- Joins one levelling foot and one castor to the corner of a machine's base frame.
- Datum: the foot's axis. x runs inward along the frame beam, y inward across it.
- The frame beam, 40 mm wide, lies on top from y = 35 to 75 and reaches out to x = −33.5. The pad is welded to it.
- Foot: M12 stem at (0, 0), adjusted by turning and locked from below.
- Castor: four M8 bolts on 60 × 45 mm, centred at (95, 65); its plate is 82 × 67 mm. Bolts go in from below.
- Cabinet skins stand at x = −33.5 and y = −33.5; at the two rear corners the second one stands at y = −57.
- Corners come in two opposite hands.
- Load: 1,800 N on the foot, when an uneven floor leaves two feet carrying the machine and a person leans on its front.
- 800 a year.

The foot stands 35 mm outside the beam, so the pad is a short bracket in bending. With 1,800 N on that lever and about 80 mm of width, 12 mm plate sees 33 MPa. Strength would allow less. The thickness is set by the M12 stem, which is turned under load and gets one full diameter of thread.

The outline follows the two fittings. A 60 mm wide lobe surrounds the foot and stays behind the skins. It widens into a 90 × 77 mm field that backs the whole castor plate. Beside the foot the plate ends at the beam's far edge, y = 75.

All five threads go right through and nothing stands out from either face. The same piece can be turned over for the opposite hand, so one part number serves all four corners.

Mild steel plate is laser cut, then drilled and tapped, and welds directly to the beam. The threads are masked during coating.

CAD program (CadQuery, mm):

```python
"""Corner pad."""

import cadquery as cq

PAD_T, PAD_X, PAD_Y, PAD_NOTCH = 12, (-30, 140), (-25, 102), (50, 75)
CASTOR_AT = (95, 65)
CASTOR_HOLES = (60, 45)

(x0, x1), (y0, y1), (notch_x, notch_y) = PAD_X, PAD_Y, PAD_NOTCH
pad = (
    cq.Workplane("XY")
    .polyline([(x0, y0), (-x0, y0), (notch_x, -y0), (x1, -y0), (x1, y1), (notch_x, y1), (notch_x, notch_y), (x0, notch_y)])
    .close()
    .extrude(PAD_T / 2, both=True)
    .edges("|Z")
    .fillet(8)
)
pad = (
    pad.faces(">Z")
    .workplane(origin=(0, 0, 0))
    .hole(12)
    .center(*CASTOR_AT)
    .rarray(*CASTOR_HOLES, 2, 2)
    .hole(8)
)

result = pad
```
